Three reflective line sensors hang under a robot car's nose on their own thin leads, and need something to stand them off the circuit board. The gap between the board's underside and the sensors' tops is 20 mm.

From the middle sensor's centre, the sensors sit at x -10, 0 and 10 mm. Each is 5.2 mm wide in x and 10 mm long in y. Each has four straight leads, 1 mm thick, at y -3.3, -1.1, 1.1 and 3.3 mm. The leads run up through the gap and are soldered to the board.

The spacers must keep the leads apart and straight, and take a knock from below. They see nothing worse than dust. Supply is 20,000 a year, four to each car.

Four to a car and 20 mm to fill makes each one 5 mm thick, a stock acrylic sheet that the laser cuts without any tool. A single 20 mm block would need twelve long, thin holes, which neither laser nor drill likes. Acrylic also insulates the leads from each other.

The outline is a plain rectangle, 25.5 x 10.5 mm. That just covers the three sensors, which span 25.2 x 10 mm, so each body bears squarely on the stack when knocked from below.

Twelve holes of 1.2 mm give each 1 mm lead 0.1 mm all round: loose enough to thread four layers, tight enough to keep the leads straight. At 2.2 mm pitch, 1 mm of acrylic stays between neighbouring holes. The piece is symmetrical, so it cannot be fitted the wrong way round.

The part in build123d (millimetres):

```python
"""Sensor spacer."""

from build123d import *

UP = (Align.CENTER, Align.CENTER, Align.MIN)
LINE_PITCH = 10
LINE_LEADS = (-3.3, -1.1, 1.1, 3.3)
SPACER_W = 25.5
SPACER_L = 10.5
SPACER_T = 5
SPACER_HOLE = 1.2


def row(ways, pitch):
    return [(k - (ways - 1) / 2) * pitch for k in range(ways)]


with BuildPart() as spacer:
    Box(SPACER_W, SPACER_L, SPACER_T, align=UP)
    with Locations(*[(x, y) for x in row(3, LINE_PITCH) for y in LINE_LEADS]):
        Hole(SPACER_HOLE / 2)

result = spacer.part
```
